- The vane that turns a wind ornament's head into the wind.
- Datum: pivot axis at the underside of the head's beam; x rearward, z up.
- The beam ends at x = 182 and is 17 mm high. An upright slot, 3.4 mm wide, runs from x = 149 to its end. The vane is glued to one cheek.
- A 2.2 mm nail crosses the slot at x = 164, z = 8.5, driven blind.
- The rotor ahead shows up to 100 cm² to a side wind, 131 mm in front of the pivot. The vane must clearly outweigh it.
- The head must swing inside a 650 mm circle.
- Wind to 10 m/s, damp air. People will touch the edge.
- Annual quantity 200.

To beat the rotor's 100 cm² at 131 mm I want about twice its moment. A disc 128 mm across has 129 cm²; centred at x = 211 it gives just that, and it reaches 275 mm from the pivot, inside the 325 mm allowed.

Flat 0.5 mm sheet would be floppy and sharp. I spin the disc from galvanised steel as a shallow lid with a raised flat middle, a lower ring round it and a rim curled under, so no cut edge is bare. The whole relief is 3 mm deep and slides into the 3.4 mm slot, where the lower ring and the bead lie against the cheek for glue.

The nail hole is 47 mm forward of the disc's centre and 26 mm above it. It is 4 mm wide, so a 2.2 mm nail finds it unseen.

The part in FreeCAD (millimetres):

```python
"""Tail, drawn lying flat.

The origin is the disc's centre, on the side glued to the cheek; in the brief's datum it is at x = 211, z = -17.5.
Here x points rearward, y up on the finished head, and z away from the cheek.
"""

import math

import FreeCAD as App
import Part
from FreeCAD import Vector

STRIP_T = 17
TIN_T = 0.5
TAIL_D, TAIL_DEPTH, TAIL_R, TAIL_X, TAIL_Z = 128, 3, 2, 211, -17.5
TAIL_RISE, BEAD_R, BEAD_CURL = TAIL_DEPTH - TIN_T, TAIL_DEPTH / 2, 250  # the rim is curled under, so that no cut edge is bare
TAIL_RINGS = ((0, TAIL_RISE), (33, TAIL_RISE), (40, 0), (55.5, 0), (58.5, TAIL_RISE), (TAIL_D / 2 - BEAD_R, TAIL_RISE))
TAIL_NAIL_X = 164
TAIL_NAIL_HOLE = 4
TAIL_HOLE_AT = (TAIL_NAIL_X - TAIL_X, STRIP_T / 2 - TAIL_Z)


def tail_line(offset=0):
    """The bends of the lid's underside, from its middle to the end of the curl.

    Each bend is the start, middle and end of an arc, moved out by offset.
    """
    headings = [math.atan2(z1 - z0, x1 - x0) for (x0, z0), (x1, z1) in zip(TAIL_RINGS, TAIL_RINGS[1:])]
    arcs = []  # centre, radius (negative for a right turn), first and last heading
    for (x, z), h0, h1 in zip(TAIL_RINGS[1:-1], headings, headings[1:]):
        r = math.copysign(TAIL_R, h1 - h0)
        d = r / math.cos((h1 - h0) / 2)
        h = (h0 + h1) / 2
        arcs.append((x - d * math.sin(h), z + d * math.cos(h), r, h0, h1))
    x, z = TAIL_RINGS[-1]
    r = TIN_T - BEAD_R
    arcs.append((x, z + r, r, 0, -math.radians(BEAD_CURL)))
    return [
        [Vector(x + (r - offset) * math.sin(h), 0, z - (r - offset) * math.cos(h)) for h in (h0, (h0 + h1) / 2, h1)]
        for x, z, r, h0, h1 in arcs
    ]


first = last = Vector(0, 0, TAIL_RISE)
profile = []
for start, middle, end in tail_line():
    profile += [Part.LineSegment(last, start).toShape(), Part.Arc(start, middle, end).toShape()]
    last = end
for start, middle, end in reversed(tail_line(TIN_T)):
    profile += [Part.LineSegment(last, end).toShape(), Part.Arc(end, middle, start).toShape()]
    last = start
top = Vector(0, 0, TAIL_DEPTH)
profile += [Part.LineSegment(last, top).toShape(), Part.LineSegment(top, first).toShape()]

tail = Part.Face(Part.Wire(profile)).revolve(Vector(0, 0, 0), Vector(0, 0, 1), 360)
nail_hole = Part.makeCylinder(TAIL_NAIL_HOLE / 2, TAIL_DEPTH + 2, Vector(*TAIL_HOLE_AT, -1))

result = tail.cut(nail_hole)
Part.show(result)
```
